Equipment trays in a foam aircraft body need something firm to screw into. One such piece lies on a foam ledge along each side of the bay.

- Ledge: 8.8 mm wide and 174 mm long, flat, with a wall along its outer side.
- Four pressed-in M2 tee nuts take the tray screws, 7, 52, 67 and 162 mm from the ledge's front end and 4.3 mm from the outer wall. A nut has a knurled shank 2.86 mm across and 1.8 long; its 5 mm flange sits below, in a pocket of the foam.
- The heaviest tray carries a 150 g battery. A 4 g gust can lift it with 6 N, shared by four screws on two sides.
- Two trays lie on the piece, one from 2 to 57 mm and one from 63 to 167 mm from the ledge's front end, and cover nearly its whole width.
- Crews add gear later with 2.2 mm tapping screws, at places not yet known.
- The left and right sides should take the same piece.
- Dry use; 10,000 a year.

Foam holds no thread, so a strip of plywood, glued along the whole ledge, spreads the screw loads. At 1.5 N a screw, 2 mm of thickness is ample, and it just covers the nut's 1.8 mm shank. Plywood also lets the knurl bite.

The strip measures 8.4 x 170 mm, a little less than the ledge, with corners of 2 mm radius. It is flat and full of holes, which suits a laser and needs no tool.

The nut holes are 2.8 mm, slightly under the knurl, and leave 2.8 mm of wood on each side. All remaining places on a 5 mm pitch have a 1.7 mm pilot hole, 29 in all, so with the trays out, later gear finds a screw hole within 2.5 mm almost anywhere. With both trays in, they cover 28 of these holes wholly or by half, and only the one in the gap between them stays clear. Gear added then needs a 2.4 mm hole drilled through the tray above a pilot hole, where the tray's own load leaves room for the screw. All holes lie on the middle line, so one piece serves both sides.

The model, in build123d:

```python
"""Bay strip. The origin is the middle of its underside, and Y runs aft.
The Y figures below count from the aircraft's datum, where the ledge's front end lies at -62."""

from build123d import *

PILOT_D = 1.7
PLY_T = 2
STRIP_WIDTH = 8.4
STRIP_Y = (-60, 110)
STRIP_PITCH = 5
TEE_HOLE_D = 2.8
BATTERY_TRAY_Y = -32.5
BATTERY_SCREWS = 22.5
CONTROL_SCREWS_Y = (5, 100)
TEE_Y = (BATTERY_TRAY_Y - BATTERY_SCREWS, BATTERY_TRAY_Y + BATTERY_SCREWS, *CONTROL_SCREWS_Y)


def strip_holes(nuts=False):
    """The pilot holes, for the tapping screws of further gear, or the holes of the trays' nuts."""
    return [y - sum(STRIP_Y) / 2 for y in range(STRIP_Y[0] + STRIP_PITCH, STRIP_Y[1], STRIP_PITCH) if (y in TEE_Y) == nuts]


with BuildPart() as strip:
    with BuildSketch():
        RectangleRounded(STRIP_WIDTH, STRIP_Y[1] - STRIP_Y[0], 2)
        with Locations(*((0, y) for y in strip_holes())):
            Circle(PILOT_D / 2, mode=Mode.SUBTRACT)
        with Locations(*((0, y) for y in strip_holes(nuts=True))):
            Circle(TEE_HOLE_D / 2, mode=Mode.SUBTRACT)
    extrude(amount=PLY_T)

result = strip.part
```
